- Purpose: holds the upper end of a wheel's suspension spring, keeps the spring straight, and stops the wheel's upward travel.
- Datum: z = 0 is the top of a 2 mm sheet with a 24.4 mm hole, through which the seat hangs.
- A 3 mm cap plate lies on the sheet over the hole. An M6 x 12 screw passes down through its middle.
- Spring: 22 mm outside, 2.2 mm wire, 146 mm free, 82 mm fitted. Its upper end is at z = -4.
- A rubber buffer, 13 mm across at its tip, stands inside the spring on the moving arm. Its tip is at z = -76 at rest, and must be stopped after 10 mm.
- Load: 200 N upward from the buffer.
- Damp air; 100 a year.

The spring's free length is more than seven times its mean diameter, so it would bow sideways if only its ends were held. A spigot inside it is the simplest guide. Every face is round about one axis, which makes this a turned part; 6061-T6 stands the damp.

The collar is 24 mm across and 4 mm thick. It fits the 24.4 mm hole and covers the spring's full 22 mm. The spigot is 15 mm, which leaves 1.3 mm all round inside the coil.

Overall length is 66 mm: the tip then stands 10 mm above the resting buffer and is the stop itself, with no extra piece. A 1 mm chamfer at the tip helps it into the coil. 200 N on the 13 mm end face is only 1.5 MPa.

An M6 thread, 14 mm deep, takes the 9 mm of screw that pass the cap.

CAD program (CadQuery, mm):

```python
"""Spring seat. Its collar sits in the sheet's hole and its spigot guides the spring; the tip is the stop for the rubber buffer."""

import cadquery as cq

SEAT_D = 24
SEAT_T = 4
SEAT_L = 66
SPIGOT_D = 15
SEAT_THREAD = 14
PITCH = {3: 0.5, 4: 0.7, 5: 0.8, 6: 1, 12: 1.75}


def tapped(body, d, depth):
    """A blind thread along Z, on a core hole three pitches deeper."""
    core = d - PITCH[d]
    top = body.faces(">Z").workplane(origin=(0, 0, 0))
    return top.hole(d, depth).faces(">Z").workplane(origin=(0, 0, 0)).hole(core, depth + 3 * PITCH[d])


spigot = (
    cq.Workplane("XY")
    .circle(SEAT_D / 2)
    .extrude(-SEAT_T)
    .faces("<Z")
    .workplane()
    .circle(SPIGOT_D / 2)
    .extrude(SEAT_L - SEAT_T)
    .faces("<Z")
    .edges()
    .chamfer(1)
)

result = tapped(spigot, 6, SEAT_THREAD)
```
